- Soft, grippy end for the fingers and thumbs of a robot hand.
- Fits over a rigid core at the end of the finger: 10 × 8 mm at its root, 18 mm long, narrowing by 2° a side, and set 1 mm towards the palm.
- At the root it meets a finger 17 mm wide and 14 mm deep.
- Pinches with about 11 N, mostly on the palm side and the very end; picks up paper, boxes and small parts.
- Must not pull off in use.
- Ten on each robot, so 1,000 a year.

Grip on paper and smooth parts calls for rubber, and a thousand a year justify a small press mould. I choose NBR, pressed over a core pin. The pocket copies the finger's core with 0.05 mm all round for glue. Its 2° taper lets the pin draw out, and the adhesive then holds the tip on all four sides.

Outside, the tip starts at the finger's 17 mm width and narrows to a rounded end 28 mm further on. On the palm side it stands 1.5 mm proud of the finger, so the rubber touches first.

About 3.5 mm of rubber covers the core on the palm side, enough to settle round an edge. In front of the core there are 10 mm, which makes the very end the softest part.

CAD program (FreeCAD, mm):

```python
"""Fingertip. The origin is the finger joint behind it: the root lies on z = -14, the tip points to -z, and the palm side is -y."""

import math
import FreeCAD as App
import Part
from FreeCAD import Vector

BOND = 0.05
FINGER_W = 17
DISTAL = 42
TIP_AT = 14
TIP_CORE = 18


def oblong(u0, u1, v0, v1, r, z):
    """A rectangular wire with round corners at height z."""
    arcs = []
    for u, v, turn in ((u1 - r, v0 + r, -90), (u1 - r, v1 - r, 0), (u0 + r, v1 - r, 90), (u0 + r, v0 + r, 180)):
        angles = [math.radians(turn + a) for a in (0, 45, 90)]
        arcs.append([Vector(u + r * math.cos(a), v + r * math.sin(a), z) for a in angles])
    edges = []
    for arc, following in zip(arcs, arcs[1:] + arcs[:1]):
        edges.append(Part.Arc(*arc).toShape())
        edges.append(Part.makeLine(arc[2], following[0]))
    return Part.Wire(edges)


def spline(points, start, end):
    """A cubic spline through points at the parameters 0, 1, 2..., with the given derivatives at its ends."""
    last = len(points) - 1
    slopes = [start] + [Vector() for _ in range(last - 1)] + [end]
    for _ in range(40):
        for i in range(1, last):
            slopes[i] = ((points[i + 1] - points[i - 1]) * 3 - slopes[i - 1] - slopes[i + 1]) * 0.25
    poles = [points[0], points[0] + start * (1 / 3)]
    for i in range(1, last):
        poles.append(points[i] * 2 - points[i + 1] + (slopes[i] * 2 + slopes[i + 1]) * (1 / 3))
    poles += [points[-1] - end * (1 / 3), points[-1]]
    curve = Part.BSplineCurve()
    curve.buildFromPolesMultsKnots(poles, [4] + [1] * (last - 1) + [4], [float(k) for k in range(last + 1)], False, 3)
    return curve.toShape()


def section(z, x0, x1, y0, y1, n):
    """The outline at height z. n: 2 an ellipse, 3 full, 6 nearly square."""
    x, y, edges = (x0 + x1) / 2, (y0 + y1) / 2, []
    for wide in (x1 - x, x0 - x):
        turns = [k * math.pi / 400 for k in range(401)]
        fine = [Vector(x + wide * (abs(math.sin(t)) ** (2 / n) if 0 < k < 400 else 0), y + (y1 - y) * math.copysign(abs(math.cos(t)) ** (2 / n), math.cos(t)), z) for k, t in enumerate(turns)]
        run = [0]
        for a, b in zip(fine, fine[1:]):
            run.append(run[-1] + (b - a).Length)
        points = [fine[0]]
        for k in range(1, 12):
            s = run[-1] * k / 12
            i = max(j for j in range(400) if run[j] <= s)
            points.append(fine[i] + (fine[i + 1] - fine[i]) * ((s - run[i]) / (run[i + 1] - run[i])))
        points.append(fine[-1])
        way = Vector(math.copysign(run[-1] / 12, wide), 0, 0)
        edges.append(spline(points, way, way * -1))
    return Part.Wire(edges)


def rounded(row, depth):
    """Rows that close an end over depth with a dome."""
    z, x0, x1, y0, y1, n = row
    x, y, out = (x0 + x1) / 2, (y0 + y1) / 2, []
    for f in (0.12, 0.2, 0.3, 0.4, 0.5, 0.6, 0.7, 0.8, 0.87, 0.93, 0.97, 0.99, 1):
        out.append((z + depth * (1 - math.sqrt(1 - f * f)), x + (x0 - x) * f, x + (x1 - x) * f, y + (y0 - y) * f, y + (y1 - y) * f, n))
    return out


def even(rows, least):
    """Rows at even steps, on curves that pass through the given ones and never overshoot them."""
    steps = [math.hypot(b[0] - a[0], max(abs(v - u) for u, v in zip(a[1:5], b[1:5]))) for a, b in zip(rows, rows[1:])]
    rates = [[(v - u) / h for u, v in zip(a, b)] for a, b, h in zip(rows, rows[1:], steps)]
    slopes = [rates[0], *([2 * p * q / (p + q) if p * q > 0 else 0 for p, q in zip(a, b)] for a, b in zip(rates, rates[1:])), rates[-1]]
    out, count = [], min(max(round(sum(steps) / 15), least), 36)
    for i in range(count):
        s, k = i * sum(steps) / (count - 1), 0
        while k < len(steps) - 1 and s > steps[k]:
            s, k = s - steps[k], k + 1
        t, h = s / steps[k], steps[k]
        out.append([(1 + 2 * t) * (1 - t) ** 2 * a + t * (1 - t) ** 2 * h * p + t * t * (3 - 2 * t) * b + t * t * (t - 1) * h * q for a, b, p, q in zip(rows[k], rows[k + 1], slopes[k], slopes[k + 1])])
    return out


def body(rows, depth):
    """A smooth solid along z through rows. A dome of that depth closes its start."""
    rows = rounded(rows[0], depth) + rows[1:]
    return Part.makeLoft([section(*r) for r in even(rows, 28)], True, False, False, 8)


HALF_W = FINGER_W / 2
FINGER_R = 7


def tip_peg(grow=0):
    length = TIP_CORE + grow
    inset = length * math.tan(math.radians(2))
    x, y = 5 + grow, 4 + grow
    root = oblong(-x, x, -1 - y, -1 + y, 1.5, -TIP_AT)
    end = oblong(-x + inset, x - inset, -1 - y + inset, -1 + y - inset, 1.5 - inset, -TIP_AT - length)
    return Part.makeLoft([root, end], True, True)


def fingertip_skin():
    return body([(-DISTAL, -7, 7, -7.5, 3.5, 2.6), (-TIP_AT - 12, -8.2, 8.2, -8.2, 6, 3), (-TIP_AT, -HALF_W, HALF_W, -8.5, FINGER_R, 3.4)], 7)


skin = fingertip_skin()
tip = skin.cut(tip_peg(BOND))

result = tip
Part.show(result)
```
